- Bottom of a resin tank; it must drain to a central outlet.
- Datum: the tank's axis and the lower rim of its shell. The shell is stainless, 250 mm inside diameter.
- The outlet socket has a 29.6 mm spigot, 2 mm long, above a 35 mm shoulder that lies 20 mm above the rim.
- A stirrer of 84 mm radius turns above, down to 82 mm over the rim.
- Air pressure in the tank is limited to 3 bar by a relief valve.
- Epoxy, polyurethane, silicone, amine hardeners and solvent touch it. 
- 120 a year, without press tools.

At 120 a year a round blank spun over one former is a cheap way to a seamless cone. It is 2 mm 304, which resists the resins and welds to the shell.

The wall slopes at about 20°, rising 34 mm from the flat centre to the rim. A 45° cone would need 95 mm and pass only 4 mm below the stirrer's envelope. The flat centre seats the socket's 35 mm shoulder, and its 30 mm hole takes the spigot.

At the rim the wall turns up into a short skirt, 249.6 mm across. It slides into the shell with 0.2 mm all round and gives a lap for the weld.

At 3 bar the cone's hoop stress is 0.3 x 122.8 / (2 x cos 70.3°) = 55 MPa. The 6 mm bend at the rim carries more than that, so the welded tank needs a pressure test.

The model, in FreeCAD:

```python
"""Tank cone. z = 0 is the underside of its flat centre, 20 mm above the shell's lower rim."""

import math

import FreeCAD as App
import Part
from FreeCAD import Vector

SHEET = 2
TANK_D = 254
CONE_BEND = 6
SHELL_PLAY = 0.2  # all round the shell, whose girth the laser holds to 0.3
SHELL_FIT = TANK_D / 2 - SHEET - SHELL_PLAY
CONE_INSIDE = [(15, 2), (28, 2), (SHELL_FIT - SHEET, 36), (SHELL_FIT - SHEET, 52)]


def outline(points):
    """A closed face in the XZ plane through (x, z) corners; a third number rounds that corner."""
    corners = [Vector(p[0], 0, p[1]) for p in points]
    starts, ends, arcs = [], [], []
    for k, p in enumerate(points):
        corner = corners[k]
        start = end = corner
        arc = None
        if len(p) == 3:
            radius = p[2]
            back = (corners[k - 1] - corner).normalize()
            ahead = (corners[(k + 1) % len(corners)] - corner).normalize()
            half = back.getAngle(ahead) / 2
            start = corner + back * (radius / math.tan(half))
            end = corner + ahead * (radius / math.tan(half))
            middle = corner + (back + ahead).normalize() * (radius / math.sin(half) - radius)
            arc = Part.Arc(start, middle, end).toShape()
        starts.append(start)
        ends.append(end)
        arcs.append(arc)

    edges = []
    for k, arc in enumerate(arcs):
        edges.append(Part.makeLine(ends[k - 1], starts[k]))
        if arc:
            edges.append(arc)
    return Part.Face(Part.Wire(edges))


def other_face(points, t):
    """The corners of a bent sheet's second face, t to the left of the first."""
    ways = [Vector(b[0] - a[0], b[1] - a[1], 0).normalize() for a, b in zip(points, points[1:])]
    normals = [Vector(-w.y, w.x, 0) for w in (ways[0], *ways, ways[-1])]
    corners = [Vector(*p, 0) + (a + b) * (t / (1 + a.dot(b))) for p, a, b in zip(points, normals, normals[1:])]
    return [(c.x, c.y) for c in corners]


def bent(points, t, radius):
    """The section of a bent sheet: the points follow one face, and the metal lies to their left."""
    near, far = list(points), other_face(points, t)
    for k in range(1, len(points) - 1):
        a, b, c = (Vector(*p, 0) for p in points[k - 1:k + 2])
        leftward = (b - a).cross(c - b).z > 0
        near[k], far[k] = (*near[k], radius + t * leftward), (*far[k], radius + t * (not leftward))
    return outline(near + far[::-1])


cone = bent(CONE_INSIDE[::-1], SHEET, CONE_BEND).revolve(Vector(0, 0, 0), Vector(0, 0, 1), 360)

result = cone
Part.show(result)
```
